A ball screw is held against its load by a brake on its journal. This hub passes all the screw's thrust into the brake, and turns with the screw.

- Journal: 11.97 mm across. It may be cross-drilled, and the hub slides on from its end.
- On each face lies a hardened thrust washer, 12 x 26 x 1 mm. It turns with the hub, and the needles of a thrust bearing roll on its other side.
- Beside it, 0.3 mm away on each side, stands another hub 33 mm across. One close-wound spring of flat wire, 0.8 mm thick along the axis and 32.4 mm inside when free, grips all three. No coil may drop between them.
- Nothing may stand out under the spring.
- Length along the journal: at most 12 mm.
- Thrust: 4,500 N turning at 200 rpm, 13,600 N at rest, both ways. Torque at rest: 9.7 N m.
- Greased, inside a closed case. Yearly need: 5,000.

Thrust of 13,600 N both ways has to pass from a plain journal into the hub. A cross pin does it within the hub's own length. At 5 mm it has two shear areas of 19.6 mm², so it sees 346 MPa, which a hardened dowel takes. The hole is 4.99 mm for a press fit, and a pin of 32 mm ends 0.5 mm below the surface on each side, under the spring.

The hub is 10 mm long, which leaves 2.5 mm of metal on each side of the hole. Its outside is 33 mm, like its neighbours, so that the spring lies straight.

The bore's edges have a 0.3 mm chamfer. The outer edges have none and are only deburred, because a chamfer there would widen the 0.3 mm gap towards the 0.8 mm coil.

The spring rubs on it and the washers press on it, so it is turned from 16MnCr5, case-hardened and ground.

The model, in CadQuery:

```python
"""Centre hub. The edges that the wrap spring crosses are only deburred, so that no coil drops between the hubs."""

import cadquery as cq

JOURNAL_D = 12
HUB_D = 33
CENTRE_HUB_L = 10
HUB_PIN_HOLE = 4.99

hub = (
    cq.Workplane("XY")
    .circle(HUB_D / 2)
    .circle(JOURNAL_D / 2)
    .extrude(CENTRE_HUB_L)
    .edges("%CIRCLE")
    .edges(cq.selectors.RadiusNthSelector(0))
    .chamfer(0.3)
)

pin_hole = (
    cq.Workplane("XZ", origin=(0, 0, CENTRE_HUB_L / 2))
    .circle(HUB_PIN_HOLE / 2)
    .extrude(HUB_D, both=True)
)

result = hub.cut(pin_hole)
```
